Steel pipes of 114 to 168 mm diameter, 4 m long and up to 250 kg, roll on five parallel beams, each a hollow section 80 wide and 60 high. Something at the beam's end must keep them from rolling off. In ten places pipes roll on the beam itself, at no more than 0.5 m/s. In the other five they arrive underneath, on a lower beam whose surface passes 53 mm below this one's lower edge, at up to 0.8 m/s; there the part has to hang down into their way without touching the lower beam. All five beams meet a pipe together. The year's order is 60.

One plate can serve both duties if it covers the beam's end and stands out on one side only. It is laser-cut from 10 mm mild steel, 80 x 105, and welded over the end of the section, which it also closes.

It stands 45 mm beyond the beam. Where it hangs, that leaves about 8 mm over the lower beam. Where it stands up, a pipe would have to climb 45 mm to get over it; at 0.5 m/s a thin pipe has energy for v²/g = 25 mm.

A pipe that meets the upright edge bends the plate at the beam's face. The 80 x 10 section there yields at about 235 x 1333/45 = 7 kN, and five plates share the blow. Where the plate hangs, large pipes strike it in front of the beam's end, which backs it. The corners are rounded to 8 mm.

The model, in build123d:

```python
"""End stop."""

from functools import cache
from build123d import *

SKID = (80, 60, 4)
END_STOP = (80, 105, 10)


def block(w, h, start, end, at=(0, 0), r=0, plane=Plane.XY, mode=Mode.ADD):
    """A prism w x h, with corner radius r, along the plane's normal."""
    with BuildSketch(plane.offset(start)) as outline:
        with Locations(at):
            RectangleRounded(w, h, r) if r else Rectangle(w, h)
    extrude(outline.sketch, amount=end - start, dir=plane.z_dir, mode=mode)


@cache
def make_end_stop():
    with BuildPart() as stop:
        block(*END_STOP[:2], 0, END_STOP[2], at=(0, (END_STOP[1] - SKID[1]) / 2), r=8)
    return stop.part


result = make_end_stop()
```
